Three elastic cords pull the launch cradle of an aerial target up its rail. They need one cross-piece on the cradle to hook on to.

Measure from the cradle's centreline. The cords' spliced eyes sit at 0 and 30 mm to each side. Each cord is 20 mm thick, its eye fits a 22 mm round, and it pulls 1,250 N forwards. Two 8 mm lugs carry the piece. Their inner faces are 41 mm from the centreline, and each has a 12.5 mm hole on the piece's axis. The rail beams' inner faces are 100 mm out.

Cords wear, and the crew must change them at sea with the cradle still between the beams. Whatever secures the piece has to come out sideways in that gap. Expect salt water, and rubber rubbing on the surface. We need up to 60 a year.

From a lug's outer face to the beam there are only 51 mm, so a bolt right through both lugs could never be drawn. I use a solid bar between the lugs, tapped M12 at both ends, and one short bolt from each side. An M12 × 25 engages 17 mm and comes out within the gap. Nothing in the bar locks it against the shocks of launching, and a lost bolt would let the cords go. So I put a pair of stainless wedge-locking washers under each bolt's head, and grease on its threads against seizing. They hold at once, wet or dry. Thread locker would cure slowly on stainless, and the round bar would then turn with the last bolt to be undone. The washers take about 2.5 mm, which leaves 14.5 mm of thread engaged.

The bar is 22 mm round to fit the eyes. It is 81.5 mm long, and the space between the lugs is 82 mm. A bar of the full 82 mm would leave nothing for errors in sawing and welding: a tight bar would not go in. The bolts draw the lugs in against its ends. Taken as resting at mid-lug, it sees 1,875 × 45 − 1,250 × 30 = 47 N m in the middle. On 1,045 mm³ that is 45 MPa. The threads are 21 mm deep and the drillings 28 mm, so 25.5 mm of solid bar remains where bending is greatest.

Stainless 304 needs no coating for the rubber to rub off. The bar is sawn, drilled and tapped; its outside stays as supplied.

The part in build123d (millimetres):

```python
"""Tow bush. It carries the cords' eyes, and is tapped at both ends.

It is drawn standing along z, with one end at z = 0; the cradle's centreline is at z = 40.75.
"""

import math
from collections import namedtuple
from build123d import *

TOW_D = 12
TOW_Y = 49
LUG_PLATE = 8
TOW_PLAY = 0.5  # the bar is that much shorter than the space between the lugs
TOW_BUSH_D, TOW_THREAD, TOW_DRILL = 22, 21, (10.2, 28)  # depth of the M12 threads; their drill, and its depth to the point


def tan(degrees):
    return math.tan(math.radians(degrees))


TO_LEFT = Rot(-90, 0, 0)
Bar = namedtuple("Bar", "section corner place length cuts holes")
SIDEWAYS = Vector(0, 1, 0)
UPWARD = Vector(0, 0, 1)
SOFT_CORNER = 1  # corner radius of a box section; this round bar doesn't use it


def bar(section, start, end, faces=(None, None), across=SIDEWAYS, corner=SOFT_CORNER, holes=()):
    """A length from start to end. Its ends are cut to fit faces with these normals; holes (place, diameter) run across it."""
    run = Vector(end) - Vector(start)
    plane = Plane(start, x_dir=across.cross(run), z_dir=run)
    angles = lambda normal: [-math.degrees(math.atan(normal.dot(axis) / normal.dot(plane.z_dir))) for axis in (plane.x_dir, plane.y_dir)]
    return Bar(section, corner, plane.location, run.length, [angles(normal or run) for normal in faces], holes)


def cross_bar(section, half, x=0, z=0, **words):
    return bar(section, (x, -half, z), (x, half, z), across=UPWARD, **words)


def sawn(length):
    size, spare = length.section, 2 * length.section[0]
    with BuildPart() as piece:
        with BuildSketch(Plane.XY.offset(-spare)):
            if len(size) == 3:
                RectangleRounded(size[0], size[1], length.corner)
                offset(amount=-size[2], mode=Mode.SUBTRACT) if length.corner > size[2] else Rectangle(size[0] - 2 * size[2], size[1] - 2 * size[2], mode=Mode.SUBTRACT)
            else:
                Circle(size[0] / 2)
                if len(size) == 2:
                    Circle(size[0] / 2 - size[1], mode=Mode.SUBTRACT)
        extrude(amount=length.length + 2 * spare)
        for z, (mitre, bevel), keep in zip((0, length.length), length.cuts, (Keep.TOP, Keep.BOTTOM)):
            split(bisect_by=Plane((0, 0, z), z_dir=(-tan(mitre), -tan(bevel), 1)), keep=keep)
        for z, d in length.holes:
            with Locations(Pos(0, 0, z) * TO_LEFT):
                Cylinder(d / 2, 2 * spare, mode=Mode.SUBTRACT)
    return piece.part


TOW_BUSH = cross_bar((TOW_BUSH_D,), TOW_Y - LUG_PLATE - TOW_PLAY / 2)

drill, depth = TOW_DRILL[0] / 2, TOW_DRILL[1]
with BuildPart() as bush:
    add(sawn(TOW_BUSH))
    with BuildSketch(Plane.XZ):
        Polygon((0, 0), (TOW_D / 2, 0), (TOW_D / 2, TOW_THREAD), (drill, TOW_THREAD), (drill, depth - drill * tan(31)), (0, depth), align=None)
        mirror(about=Plane.XZ.offset(-TOW_BUSH.length / 2))
    revolve(axis=Axis.Z, mode=Mode.SUBTRACT)

result = bush.part
```
